Please design the inner core half of the toy robot's right foot. It closes the foot's gear case and keeps the drive motor in place. All depths run inwards from the foot's mid-plane, where the outer half meets it; positions are rearwards and upwards from the ankle axis. The outer half's two 4.4 mm screw bosses, at (-66, -28) and (20.5, -19), reach 1.2 mm into this one.

The motor's can is 20 mm long fore and aft and 15 mm high, centred at (-21.9, -25.8). It ends 16.4 mm deep, and a 10 mm round end cap goes 2 mm further. Its terminals need room above. The outer half's plate locates its front.

Two 2.5 mm axles at (8, -37) and (-48, -37) end 31 mm deep; their wheel hubs end 8.0 mm deep. The shin's 12 mm stub enters on the ankle axis, with a stop lug centred above it, 9.8 to 12.5 mm in radius and 70° long; travel is -8 to 20°, toe down being positive. The stub reaches in to 22.3 mm deep and the lug to 26.7 mm. The shin's 38 mm round cap begins 29.3 mm deep, and a 12 × 2 mm O-ring in it is squeezed to 1.5 mm against our hub. A two-core lead comes in from above the ankle.

The foot may carry 11 N. A separate shoe covers toe, heel and floor, and its 2.9 mm pegs enter this half's side at (-58, -34.5) and (-38, -33); what shows should look metallic. Our moulds have no slides. Yearly need: 100,000.

The motor goes in from the mid-plane, so this half can hold it without a strap or screw. Four ribs leave a seat of 20.2 × 15.2 mm and hold the last 6.4 mm of the can: two upright ones, 11.6 mm apart, grip it above and below, and a short one each fore and aft. They run on behind the can and stop it 16.5 mm deep, with 0.1 mm of play. The end cap and the terminals lie free between the upright ribs.

Axle bosses end 8.3 mm deep, 0.3 mm from the wheel hubs, and so keep the wheels central. Their bores narrow from 3.1 mm at the mouth to 2.62 mm at the blind end, where the axles run. The ankle hub has a 12.3 mm bore and an arc slot for the lug, and a notch in its top lets the lead in.

I mould it in ABS with a pull across the foot, which forms all of this without slides. A closed socket with a ledge would run on to the outer wall 4.0 to 4.5 mm thick, against about 1.5 mm of wall, and leave sink marks in the silver instep. The ribs are at most 1 mm thick there. They stand up to 31 mm high, so even with a draft of only 0.5° a side they are just 0.44 mm thick at the mouth. Closed walls as thin as that would bend under the can, but the ribs stand edge-on to it, and reach about 6 mm out from it. The mould's core is split along them to vent their thin tips, and the first shots must show that these fill. Toe, heel and floor stay open for the shoe. It is sprayed silver with the bearings masked. Two screws enter from this side.

CAD program (build123d, mm):

```python
"""Right foot inner."""

import math
from bisect import bisect
from collections import namedtuple
from functools import cache
from itertools import accumulate
from build123d import *

WALL = 1.8
DRAFT = 0.02
PIN_DRAFT, LEAST_DRAFT = 0.011, 0.009
FLANK = 0.06
END_DRAFT = 0.025
FAR = 66
SUNK = 2
SECTIONS = 20
WELL_D = 4.8
TUBE_D = 7.4
WELL_FLOOR = 3
BOSS_D = 4.4
SPIGOT = 1.2
PILOT_D = 1.75
PILOT_DEPTH, LONGEST_PILOT, PILOT_MOUTH = 9.5, 18, 1.85
CLEAR_D = 2.5
ANKLE_HEIGHT = 51
RANGES = dict(waist=(-20, 20), swing=(-30, 120), lift=(5, 85), elbow=(0, 85), thumb=(-15, 15), hip=(-25, 25), knee=(-8, 25), ankle=(-8, 20))
Mesh = namedtuple("Mesh", "module pinion wheel shift")
FOOT_FAST, FOOT_SLOW = Mesh(0.5, 10, 28, 0.2), Mesh(0.6, 9, 24, 0.25)
GEAR_PIN_D = 1.5
WHEEL_W = 2.2
PINION_W = 2.8
Form = namedtuple("Form", "way outside room pegs bores", defaults=(None, (), ()))


class Way(namedtuple("Way", "u v h origin", defaults=((0, 0, 0),))):
    def __call__(self, u, v, h):
        return Vector(self.origin) + Vector(self.u) * u + Vector(self.v) * v + Vector(self.h) * h

    def along_u(self):
        return Way(self.v, self.u, self.h, self.origin)

    def raised(self, h):
        return Way(self.u, self.v, self.h, tuple(self(0, 0, h)))


def sideways(side):
    return Way((0, 1, 0), (0, 0, 1), (side, 0, 0))


def join(*solids):
    add(list(solids), clean=False)


def cut(*solids):
    add(list(solids), clean=False, mode=Mode.SUBTRACT)


def polar(radius, angle, centre=(0, 0)):
    return centre[0] + radius * math.cos(math.radians(angle)), centre[1] + radius * math.sin(math.radians(angle))


def rect(u0, u1, v0, v1, r=0):
    return [(u0, v0, r), (u1, v0, r), (u1, v1, r), (u0, v1, r)]


def outline(way, corners, h, grow=0):
    """A closed wire at height h through corners (u, v, radius), offset outward by grow."""
    spots = [Vector(*c[:2]) for c in corners]
    hand = math.copysign(1, sum(a.cross(b).Z for a, b in zip(spots, spots[1:] + spots[:1])))
    bends = []
    for k, spot in enumerate(spots):
        a, b = (spot - spots[k - 1]).normalized(), (spots[(k + 1) % len(spots)] - spot).normalized()
        spot = spot + (a + b).cross(Vector(0, 0, hand)) * (grow / (1 + a.dot(b)))
        r = corners[k][2] if len(corners[k]) > 2 else 0
        if r:
            r, half = max(r + grow * math.copysign(1, a.cross(b).Z * hand), 0.15), math.acos(a.dot(b)) / 2
            bend = [spot - a * r * math.tan(half), spot + (b - a).normalized() * r * (1 / math.cos(half) - 1), spot + b * r * math.tan(half)]
        bends.append([way(p.X, p.Y, h) for p in (bend if r else [spot])])
    edges = []
    for bend, following in zip(bends, bends[1:] + bends[:1]):
        edges += [Edge.make_three_point_arc(*bend)] if len(bend) > 1 else []
        edges.append(Edge.make_line(bend[-1], following[0]))
    return Wire(edges)


def stack(way, corners, *levels):
    """An outline carried through levels (h, grow)."""
    return Solid.make_loft([outline(way, corners, h, grow) for h, grow in levels], ruled=True)


def pad(way, corners, h0, h1, grow=0, true_at=None, draft=DRAFT):
    """A drafted extrusion that narrows along the pull; it has the outline's size at true_at."""
    true_at = h0 if true_at is None else true_at
    return stack(way, corners, *((h, grow - draft * (h - true_at)) for h in (h0, h1)))


def pocket(way, corners, h0, h1=FAR, grow=0):
    """A drafted extrusion that widens along the pull: a recess in the outside, or a rib that stands in the room."""
    return pad(way, corners, h0, h1, grow, draft=-DRAFT)


def turned(way, at, *profile):
    """A solid of revolution about the pull through (radius, h); a third number bows the line to that point by so much."""
    spots = ([(0, profile[0][1])] if profile[0][0] else []) + list(profile) + ([(0, profile[-1][1])] if profile[-1][0] else [])
    place = lambda p: way(at[0] + p.X * 0.6, at[1] + p.X * 0.8, p.Y)
    edges = []
    for start, end in zip(spots[-1:] + spots, spots):
        a, b = Vector(*start[:2]), Vector(*end[:2])
        if len(end) > 2:
            edges.append(Edge.make_three_point_arc(place(a), place((a + b) / 2 + (b - a).normalized().cross(Vector(0, 0, end[2]))), place(b)))
        else:
            edges.append(Edge.make_line(place(a), place(b)))
    return Solid.revolve(Face(Wire(edges)), 360, Axis(way(*at, 0), way.h))


def taper(d):
    return PIN_DRAFT if d < 12 else END_DRAFT


def pin(way, at, d, h0, h1):
    """A round pad, d across at its tip h1."""
    return turned(way, at, (d / 2 + taper(d) * (h1 - h0), h0), (d / 2, h1))


def boss(way, at, d, h0, h1=FAR):
    """A round pocket or boss, d across at h0."""
    return turned(way, at, (d / 2, h0), (d / 2 + taper(d) * (h1 - h0), h1))


def sector(way, at, radii, middle, half, h0, h1=FAR, lean=PIN_DRAFT):
    """Part of a ring, half degrees to either side of middle, that widens along the pull by lean."""
    ring = turned(way, at, (radii[1], h0), (radii[1] + lean * (h1 - h0), h1)) - turned(way, at, (radii[0] + lean, h0 - 1), (radii[0] - lean * (h1 + 1 - h0), h1 + 1))
    return ring & pad(way, [at, *(polar(3 * radii[1], middle + k * half, at) for k in (-1, 0, 1))], h0 - 0.5, h1 + 0.5, true_at=h0, draft=-lean)


def stop_slot(way, lug, limits, h0, h1):
    """The slot about the origin in which a lug (radii, middle, half) runs through a joint's range."""
    (r0, r1), middle, half = lug
    return sector(way, (0, 0), (r0 - 0.35, r1 + 0.35), middle - sum(limits) / 2, half + (limits[1] - limits[0]) / 2 + 0.3, h0, h1, -PIN_DRAFT)


def fair(rows, count=160):
    """Many rows on curves that pass through the given ones and never overshoot them."""
    steps = [math.dist(a[:4], b[:4]) for a, b in zip(rows, rows[1:])]
    rates = [[(q - p) / s for p, q in zip(a, b)] for a, b, s in zip(rows, rows[1:], steps)]
    slopes = [rates[0], *([2 * p * q / (p + q) if p * q > 0 else 0 for p, q in zip(a, b)] for a, b in zip(rates, rates[1:])), rates[-1]]
    starts, out = [0, *accumulate(steps)], []
    for i in range(count):
        run = starts[-1] * i / (count - 1)
        k = min(bisect(starts, run), len(steps)) - 1
        t, s = (run - starts[k]) / steps[k], steps[k]
        out.append([(1 + 2 * t) * (1 - t) ** 2 * a + t * (1 - t) ** 2 * s * p + t * t * (3 - 2 * t) * b + t * t * (t - 1) * s * q for a, b, p, q in zip(rows[k], rows[k + 1], slopes[k], slopes[k + 1])])
    return out


def row_at(rows, keys, key):
    k = min(max(bisect(keys, key), 1), len(keys) - 1)
    t = min(max((key - keys[k - 1]) / (keys[k] - keys[k - 1]), 0), 1)
    return [a + (b - a) * t for a, b in zip(rows[k - 1], rows[k])]


def inset_rows(rows, inset, open_ends):
    """The rows of the surface that lies inset inside these (outside, if negative)."""
    keys, pick = [r[0] for r in rows], min if inset > 0 else max
    first, last = (keys[k] + way * (-1 if is_open else inset) for k, way, is_open in ((0, 1, open_ends[0]), (-1, -1, open_ends[1])))
    out = []
    for key in keys:
        v = first + (last - first) * (key - keys[0]) / (keys[-1] - keys[0])
        near = [(row_at(rows, keys, v + abs(inset) * math.sin(t)), inset * math.cos(t)) for t in (k * math.pi / 24 for k in range(-12, 13))]
        u0, u1, h = (way * pick(way * r[i] - d for r, d in near) for i, way in ((1, -1), (2, 1), (3, 1)))
        own = row_at(rows, keys, v)
        shrink = [(u1 - u0) / (own[2] - own[1]), h / own[3]] * 2
        out.append([v, u0, u1, h, *(c * min(s, 1 - 0.35 * inset / max(c, 2)) for c, s in zip(own[4:], shrink))])
    return out


Skin = namedtuple("Skin", "rows soft crown", defaults=(0.66, 0.02))


@cache
def body(way, skin, inset=0, open_ends=(False, False), sunk=SUNK):
    """Half a sculpted body, lofted along v. A row is (v, u0, u1, height, then the width and height of the bevel at u0 and at u1),
    or (v, half width, height, bevel width, bevel height). soft blends the bevels; crown lifts the middle."""
    rows = fair(sorted(r if len(r) == 8 else (r[0], -r[1], r[1], r[2], *r[3:], *r[3:]) for r in skin.rows))
    middle, length = (rows[0][0] + rows[-1][0]) / 2, (rows[-1][0] - rows[0][0]) / 2
    rows = inset_rows(rows, inset, open_ends) if inset else rows
    run = [0, *accumulate(math.hypot(b[0] - a[0], max(abs(q - p) for p, q in zip(a[1:4], b[1:4]))) for a, b in zip(rows, rows[1:]))]
    sections = []
    for k in range(SECTIONS):
        v, u0, u1, h, a0, b0, a1, b1 = row_at(rows, run, run[-1] * k / (SECTIONS - 1))
        drop = skin.crown * (u1 - u0 - a0 - a1)
        corners = [Vector(*c) for c in ((u0 - FLANK * sunk, -sunk), (u0 + FLANK * (h - b0), h - b0), (u0 + a0, h - drop), (u1 - a1, h - drop), (u1 - FLANK * (h - b1), h - b1), (u1 + FLANK * sunk, -sunk))]
        poles = [corners[0]]
        for i in range(1, 5):
            before, after = (corners[i] + (corners[j] - corners[i]) * skin.soft / 2 for j in (i - 1, i + 1))
            poles += [before + Vector(0, drop * skin.soft * (i == 3)), corners[i], after + Vector(0, drop * skin.soft * (i == 2))]
            poles += [Vector((u0 + a0 + u1 - a1) / 2, h)] * (i == 2)
        spots = [way(p.X, v - END_DRAFT * p.Y * (v - middle) / length, p.Y) for p in [*poles, corners[-1]]]
        knots = [0] * 3 + list(range(len(spots) - 2)) + [len(spots) - 3] * 3
        sections.append(Wire([Edge.make_bspline(spots, knots, 3), Edge.make_line(spots[-1], spots[0])]))
    return Solid.make_loft(sections)


def hollow(way, skin, wall=WALL, open_ends=(False, False)):
    return body(way, skin, wall, open_ends, SUNK - 1)


def below(way, h=0):
    return pad(way, rect(-500, 500, -500, 500), h - 100, h, draft=0)


def moulded(form):
    with BuildPart() as piece:
        add(form.outside)
        if form.room:
            cut(form.room)
        if form.pegs:
            join(*form.pegs)
        if form.bores:
            cut(*form.bores)
    return piece.part


def wells(way, spots):
    return [boss(way, at, WELL_D, WELL_FLOOR) for at in spots]


def well_tubes(way, spots):
    return [boss(way, at, TUBE_D, 0.1) for at in spots]


def well_holes(way, spots):
    return [turned(way, at, (BOSS_D / 2 + 0.4, -0.5), (BOSS_D / 2 + 0.1, 0.4), (BOSS_D / 2 + 0.1, SPIGOT), (CLEAR_D / 2, SPIGOT), (CLEAR_D / 2, WELL_FLOOR + 0.5)) for at in spots]


def bosses(way, spots, h=-SPIGOT):
    return [boss(way, at, BOSS_D, h) for at in spots]


def pilots(way, spots, h=-SPIGOT, depth=PILOT_DEPTH):
    return [pin(way, at, PILOT_D - 0.1, h - 0.3, h + depth) for at in spots]


def cored_pilots(way, spots, floors, h=-SPIGOT):
    """Pilots that run on to the given floors."""
    return [turned(way, at, (PILOT_MOUTH / 2, h - 0.3), (PILOT_MOUTH / 2 - LEAST_DRAFT * (floor - h), floor)) for at, floor in zip(spots, floors)]


def spigots(way, spots):
    return tuple(boss(way, at, BOSS_D, -SPIGOT, 0) - turned(way, at, (PILOT_D / 2 + 0.4, -SPIGOT - 0.1), (PILOT_D / 2 + 0.12, 0.1)) for at in spots)


def screw_room(way, spots, has_wells, floors=None, reach=0):
    """Adds the tubes or bosses of a half's screws to the room that is being built."""
    if has_wells:
        cut(*well_tubes(way, spots))
        if not reach:
            join(*well_holes(way, spots))
    else:
        cut(*bosses(way, spots, reach - SPIGOT))
        join(*(cored_pilots(way, spots, floors, reach - SPIGOT) if floors else pilots(way, spots, reach - SPIGOT)))


def centres(mesh):
    return mesh.module * (mesh.pinion + mesh.wheel) / 2


ANKLE_CAP_D = 38
ANKLE_CHEEK = 29.3
ANKLE_AXLE_D = 12
ANKLE_LUG = ((9.8, 12.5), 90, 35)
SOLE_Z = 3 - ANKLE_HEIGHT
FOOT = Skin(((-87, -45, -32, 15, 2, 2, 4, 5), (-84, SOLE_Z, -24, 26, 3, 2, 10, 10), (-77, SOLE_Z, -15.5, 35, 4, 2.5, 17, 14), (-65, SOLE_Z, -8.5, 42, 4, 2.5, 25, 18), (-45, SOLE_Z, -3.8, 45, 4, 2, 31, 19), (-20, SOLE_Z, -1, 44, 3, 1.5, 35, 16),
             (5, SOLE_Z, -1, 41.5, 3, 1.5, 36, 13), (21, SOLE_Z, -2.5, 38, 3, 1.5, 34, 12), (28, SOLE_Z, -9, 34.5, 3, 1.5, 28, 9), (33, SOLE_Z, -29, 29, 3, 1.5, 11, 5), (35, -47, -40, 22, 2, 1.5, 3, 2)), 0.45, 0.02)
CORE_SKIN = 2
CORE_ROOM = 3.6
CORE_SILL = 25
FOOT_ROOM = FOOT._replace(rows=tuple((*row[:4], row[4] + 2, *row[5:]) for row in FOOT.rows))
CORE_ENDS = [rect(-100, -70, -55, 10), rect(21, 50, -56, -36.5, 2), rect(-80, 30, -58, -41)]  # the toe, heel and floor that the shoe closes
SHOE_PEGS = [(-58, -34.5), (-38, -33)]
CORE_SCREWS = [(-66, -28), (20.5, -19)]
HEEL_VENTS = [rect(8, 12, -35, -27, 1.8), rect(15.5, 19, -35, -26, 1.6)]
WHEEL_D = 28
TYRE_W = 14
AXLE_ROD_D = 2.5
AXLE_ROD_HALF = 31
DRIVE_AXLE, IDLE_AXLE = (8, WHEEL_D / 2 - ANKLE_HEIGHT), (-48, WHEEL_D / 2 - ANKLE_HEIGHT)
TRAIN_ANGLES, TRAIN_MESHES = (146, 180, 200, 110), (FOOT_SLOW, FOOT_FAST, FOOT_FAST, FOOT_FAST)
AXLE_PINION_W = 4.4
AXLE_HUB = 7
TRAIN = list(accumulate(zip(map(centres, TRAIN_MESHES), TRAIN_ANGLES), lambda at, step: polar(*step, at), initial=DRIVE_AXLE))
PLATE_X, PLATE_T = 8.6, 1.8
TRAIN_X = [PLATE_X + PLATE_T + 0.4 + 2.6 * k for k in (3, 2, 1, 0)]
PLATE_SCREWS = [(-8, -19), (-28.4, -37.4)]


@cache
def foot_core_form(side):
    way, inner = sideways(side), side < 0
    along, r, hub = way.along_u(), ANKLE_CAP_D / 2, ANKLE_CHEEK - 0.3
    with BuildPart() as outside:
        join(body(along, FOOT, CORE_SKIN))
        cut(turned(way, (0, 0), (r + 1, hub - 0.5), (r + 5, hub + 8)))
        join(turned(way, (0, 0), (15.5, -1.5), (15, hub - 1), (14, hub)))
        cut(below(way), *(pocket(way, vent, 20) - body(along, FOOT, CORE_SKIN + 0.5, sunk=1) for vent in HEEL_VENTS), *(wells(way, CORE_SCREWS) if inner else ()))
    with BuildPart() as room:
        join(hollow(along, FOOT_ROOM, CORE_ROOM))
        cut(turned(way, (0, 0), (r + 2, hub - 2.2), (r + 7, hub + 8)))
        join(pin(way, (0, 0), 26.6, -0.8, hub - 1.8))
        screw_room(way, CORE_SCREWS, inner, [LONGEST_PILOT] * 2)
        cut(boss(way, (0, 0), ANKLE_AXLE_D + 3.6, hub - 6), boss(way, IDLE_AXLE, AXLE_ROD_D + 3.2, TYRE_W / 2 + 1.3))
        cut(boss(way, DRIVE_AXLE, AXLE_ROD_D + 3.2, TYRE_W / 2 + 1.3 if inner else TRAIN_X[0] + AXLE_HUB + 0.2))
        if inner:
            # Ribs hold the motor's can edge-on and stop its end; they are 1 thick at the outer wall, so that the silver shows no sink marks
            y, z = TRAIN[-1]
            can = pad(way, rect(y - 10.1, y + 10.1, z - 7.6, z + 7.6, 2.5), 9, 25.1 - PLATE_X, true_at=17)
            upright = [rect(y + s * 5.8 - 0.5, y + s * 5.8 + 0.5, z - 13.6, z + 13.6) for s in (1, -1)]
            level = [rect(y + s * 5.5, y + s * 16.1, z - 0.5, z + 0.5) for s in (1, -1)]
            cut(*(pad(way, line, 10, FAR, true_at=41, draft=-LEAST_DRAFT) - can for line in upright + level))
        else:
            cut(*(boss(way, at, 3.6, x + WHEEL_W + width + 0.15) for at, x, width in zip(TRAIN[1:4], TRAIN_X[1:], (AXLE_PINION_W, PINION_W, PINION_W))), *bosses(way, PLATE_SCREWS, PLATE_X + PLATE_T))
            join(*(pin(way, at, GEAR_PIN_D + 0.02, 12, PLATE_X + 17.2) for at in TRAIN[1:4]), *pilots(way, PLATE_SCREWS, PLATE_X + PLATE_T))
        join(stop_slot(way, ANKLE_LUG, RANGES["ankle"], hub - 2.3, hub + 0.5))
        join(pin(way, (0, 0), ANKLE_AXLE_D + 0.3, 18, hub + 1), *(pin(way, at, AXLE_ROD_D + 0.12, 5, AXLE_ROD_HALF + 0.3) for at in (DRIVE_AXLE, IDLE_AXLE)))
        for corners, top in zip(CORE_ENDS, (FAR - 5, FAR - 5, CORE_SILL)):
            join(pad(way, corners, -0.2 - top / 200, top))
        join(pad(way, rect(-4, 4, 10, 18), -0.3, 3), *(pin(way, at, 3.1, 34, 45) for at in SHOE_PEGS))
    return Form(way, outside.part, room.part, () if inner else spigots(way, CORE_SCREWS))


def make_left_foot_inner():
    return moulded(foot_core_form(-1))


piece = make_left_foot_inner()

with BuildPart() as other:
    add(piece.mirror(Plane.YZ), clean=False)

result = other.part
```
